A lift servo stands shaft down on this support, 72 mm above the floor of a robot's arm, and drives a belt toward the front. The servo has a 60 mm frame, a 50 mm pilot and four M5 x 16 screws on a 70 circle, through 7 mm ears. Its pulley, 39 mm across the flanges, hangs from 9 to 28 mm below the motor's face; at 31 mm in front of the shaft its belt is 51 mm wide overall. A second belt, 16 mm high and centred 38.5 below that face, passes underneath and spreads to 30.3 mm either side. The floor has M5 threads 22 mm before and behind the shaft, 41.5 to each side. The belt pulls with about 200 N at peak and must be tensioned by two M4 screws, 17 mm either side of centre, pushing off a block in front. 120 a year.

Two belts have to pass under one motor, so the support is a saddle, milled in one piece from 6061 so that the motor's face stays square to its feet.

The lower tunnel is 64 mm wide and ends 28.5 below the motor's face. The second belt clears it by 1.7 mm at the sides and 2 mm above. Over it lies a chamber of 27 mm radius for the pulley, open to the front at the same width for its own belt. The top is 8 mm thick, which clears the pulley's flange by 1 mm and gives the motor screws at least 8 mm of thread.

The feet are 8 mm thick, with slots that let the saddle slide 5 mm. The two M4 jack threads enter the top's front edge, almost in line with the motor's face, and push the saddle back evenly. Once the belt is tight, the four floor screws clamp it.

The model, in CadQuery:

```python
"""J3 motor plate."""

import cadquery as cq

GAP = 2  # between links
LEAD_IN = 0.5
PITCH = {3: 0.5, 4: 0.7, 5: 0.8, 6: 1.0, 8: 1.25, 10: 1.5}
CLEAR = {3: 3.4, 4: 4.5, 5: 5.5, 6: 6.6, 8: 9, 10: 11, 12: 13.5}
MOTOR_THREAD = 11

# 60 mm frame motor
pilot, circle, bolt = 50, 70, 5

J2_Z = 14
RIM_LOW = 38
PULLEY_DROP = 27
PULLEY_3_Z = RIM_LOW + 21
PLATE_FRONT, PLATE_T, PLATE_R, PLATE_FOOT, PLATE_SLOT_X, PLATE_TRAVEL = 31, 8, 5, 11.5, 22, 5
JACK_Y = 17

J3_FACE = PULLEY_3_Z + PULLEY_DROP
back, tunnel, room, leg, roof, floor = -31, 32, 27, 36, -28.5, J2_Z - J3_FACE

length = PLATE_FRONT - back
middle = (PLATE_FRONT + back) / 2


def drill_depth(size, depth):
    """The full depth of the tap drill under a blind thread."""
    return abs(depth) + 2 * PITCH[size]


# Slotted feet
saddle = (
    cq.Workplane("XY", origin=(middle, 0, floor))
    .rect(length, 2 * (leg + PLATE_FOOT))
    .extrude(PLATE_T)
    .edges("|Z")
    .fillet(PLATE_R)
)
slots = (
    cq.Workplane("XY", origin=(0, 0, floor))
    .rarray(2 * PLATE_SLOT_X, 2 * (leg + CLEAR[5]), 2, 2)
    .slot2D(PLATE_TRAVEL + CLEAR[5], CLEAR[5])
    .extrude(PLATE_T)
)
saddle = saddle.cut(slots)

# Legs and the tunnel between them
saddle = saddle.union(
    cq.Workplane("XY", origin=(middle, 0, floor)).rect(length, 2 * leg).extrude(-floor)
)
saddle = saddle.cut(
    cq.Workplane("XY", origin=(middle, 0, floor)).rect(length, 2 * tunnel).extrude(roof - floor)
)

# Room under the motor's face, open to the front
saddle = saddle.cut(
    cq.Workplane("XY", origin=(0, 0, roof))
    .moveTo(PLATE_FRONT, -room)
    .lineTo(0, -room)
    .threePointArc((-room, 0), (0, room))
    .lineTo(PLATE_FRONT, room)
    .close()
    .extrude(-PLATE_T - roof)
)

# Pilot bore with its lead-in
saddle = saddle.cut(cq.Workplane("XY").circle(pilot / 2).extrude(-PLATE_T))
saddle = saddle.faces(">Z").edges("%CIRCLE").chamfer(LEAD_IN)

# Jack screws
saddle = saddle.cut(
    cq.Workplane("YZ", origin=(PLATE_FRONT, 0, -PLATE_T / 2))
    .pushPoints([(-JACK_Y, 0), (JACK_Y, 0)])
    .circle(4 / 2)  # M4
    .extrude(-PLATE_FRONT / 2)
)

# Motor threads and their tap drills
motor_holes = cq.Workplane("XY").polarArray(circle / 2, 45, 360, 4)
saddle = saddle.cut(motor_holes.circle(bolt / 2).extrude(-MOTOR_THREAD))
motor_drills = cq.Workplane("XY").polarArray(circle / 2, 45, 360, 4)
saddle = saddle.cut(
    motor_drills.circle((bolt - PITCH[bolt]) / 2).extrude(-drill_depth(bolt, MOTOR_THREAD))
)

result = saddle
```
